The player's finger moves a cornet's third slide by a ring on a 4 mm square rod, and this piece holds the rod on the slide's tube so that the ring can be set along it and locked. From the axis of the tube, which is 13.5 mm outside, the rod runs parallel at 10.6 mm and the ring's centre lies at 21.9 mm; an M3 x 0.5 thumbscrew, 6.8 mm long under its head, comes in radially from outside and presses on the rod. The finger pulls along the tube with up to 20 N, hands are damp, and 3,000 are needed a year.

The pull acts well off the tube: 20 x (21.9 - 6.8) = 302 N mm tries to peel the piece away. I give it a diamond foot about 33 mm long, curved to the tube with a 0.05 mm solder gap. Over that length the couple at the tips is 9 N; on a 15 mm foot it would be 20 N.

Foot, block and screw boss make a shape that would waste much bar, so it is investment cast in brass CC754S, with the foot 1.1 mm thick. The working holes are then machined.

The square hole is broached to 4.1 mm through a block 15 mm long and 7 mm wide, leaving 1.45 mm at each side. The 6 mm boss gives the M3 thread 4.85 mm of length. It ends 17.5 mm from the tube's axis, nearly 2 mm short of the thumbscrew's head, so the screw always pinches the rod first.

The part in CadQuery (millimetres):

```python
"""Ring socket."""

import cadquery as cq

TUBE = 12.5
SLEEVE = 1
SOLDER = 0.05
SMALL_THREAD = 3
FOOT_L = 14
FOOT_W = 8
FOOT_T = 0.61
ROD = 4
ROD_X = 10.6
SOCKET = 7
SOCKET_L = 15
SOCKET_FOOT_L = 34
CAST_WALL = 1.1
BOSS_D = 6
BOSS_X = 17.5
ROD_PLAY = 0.1
ON_END = (True, True, False)

SEAT_D = TUBE + SLEEVE + 2 * SOLDER


def make_foot(length=FOOT_L, width=FOOT_W, seat=SEAT_D, thickness=FOOT_T):
    """A diamond that lies on a tube, which runs along x."""
    diamond = (
        cq.Workplane("XY")
        .polyline([(-length / 2 - 1, 0), (0, -width / 2 - 0.3), (length / 2 + 1, 0), (0, width / 2 + 0.3)])
        .close()
        .extrude(seat)
        .edges("|Z")
        .fillet(width / 10)
    )
    wall = cq.Workplane("YZ").circle(seat / 2 + thickness).circle(seat / 2).extrude(length, both=True)
    return diamond.intersect(wall)


machined = True

part = (
    make_foot(SOCKET_FOOT_L + 3, thickness=CAST_WALL)
    .union(cq.Workplane("XY").box(SOCKET_L, SOCKET, ROD_X + SOCKET / 2, centered=ON_END))
    .union(cq.Workplane("XY").circle(BOSS_D / 2).extrude(BOSS_X))
    .cut(cq.Workplane("YZ").circle(SEAT_D / 2).extrude(SOCKET_L, both=True))
)
if machined:
    rod_axis = cq.Workplane("XY", origin=(0, 0, ROD_X))
    part = part.cut(rod_axis.box(SOCKET_L, ROD + ROD_PLAY, ROD + ROD_PLAY, combine=False))
    part = part.cut(rod_axis.circle(SMALL_THREAD / 2).extrude(BOSS_X - ROD_X, combine=False))

result = part
```
